The avionics of a spraying drone need a shelf over the wiring well in its hub, under the canopy. Measured from the hub's axis, nose toward −y:

- The shelf rests on the well's rim, 140 mm inside, and on four M4 inserts level with it, 84 mm out at 30, 150, 210 and 330°.
- It carries four taped-on boxes: 46 × 72 mm at the centre, 34 × 53 at x −66, 44 × 58 at x +66, and 51 × 41 at y +86 (x by y). Together they weigh 212 g and see 16 g in a hard landing.
- Leads come up from the well within x ±24, at y 46 to 58 on both sides.
- Live plugs lie under it, and a 2.4 GHz radio sits on it.
- Canopy screw wells limit it to 140 mm from the axis.
- 400 a year.

The load is small: 0.212 kg × 16 g = 33 N, on a plate that rests on a 140 mm ring. What matters is that it insulates, since live plugs lie below and a radio sits on top. That rules out sheet metal. Phenolic laminate, 2 mm thick, is stiff enough and is laser cut in one pass with no tool.

The outline is a hexagon, 236 mm across flats, with corners rounded by 20 mm. It takes in the receiver, whose far edge lies at y 106.5, and its corners reach 133 mm, inside the 140 mm allowed.

Two slots of 56 × 16 mm at y ±52 let the leads up between the boxes. They run from y 44 to 60, clear of the centre box, which ends at 36, and of the receiver, which starts at 65.5. Four 4.5 mm holes take the M4 screws.

The part in CadQuery (millimetres):

```python
"""Deck."""

import math
import cadquery as cq

CLEAR_M4 = 4.5
DECK_SCREW_R, DECK_SCREW_ANGLES = 84, (30, 150, 210, 330)
DECK_R, DECK_T = 118, 2
DECK_SLOTS, DECK_SLOT = [(0, 52), (0, -52)], (56, 16)


def polar(r, angle):
    return r * math.cos(math.radians(angle)), r * math.sin(math.radians(angle))


DECK_SCREWS = [polar(DECK_SCREW_R, a) for a in DECK_SCREW_ANGLES]
DECK_CORNERS = [
    polar(DECK_R / math.cos(math.radians(30)), a) for a in range(30, 390, 60)
]

result = (
    cq.Workplane("XY")
    .polyline(DECK_CORNERS)
    .close()
    .extrude(DECK_T)
    .edges("|Z")
    .fillet(20)
    .faces(">Z")
    .workplane(origin=(0, 0, 0))
    .pushPoints(DECK_SLOTS)
    .slot2D(*DECK_SLOT)
    .cutThruAll()
    .pushPoints(DECK_SCREWS)
    .hole(CLEAR_M4)
)
```
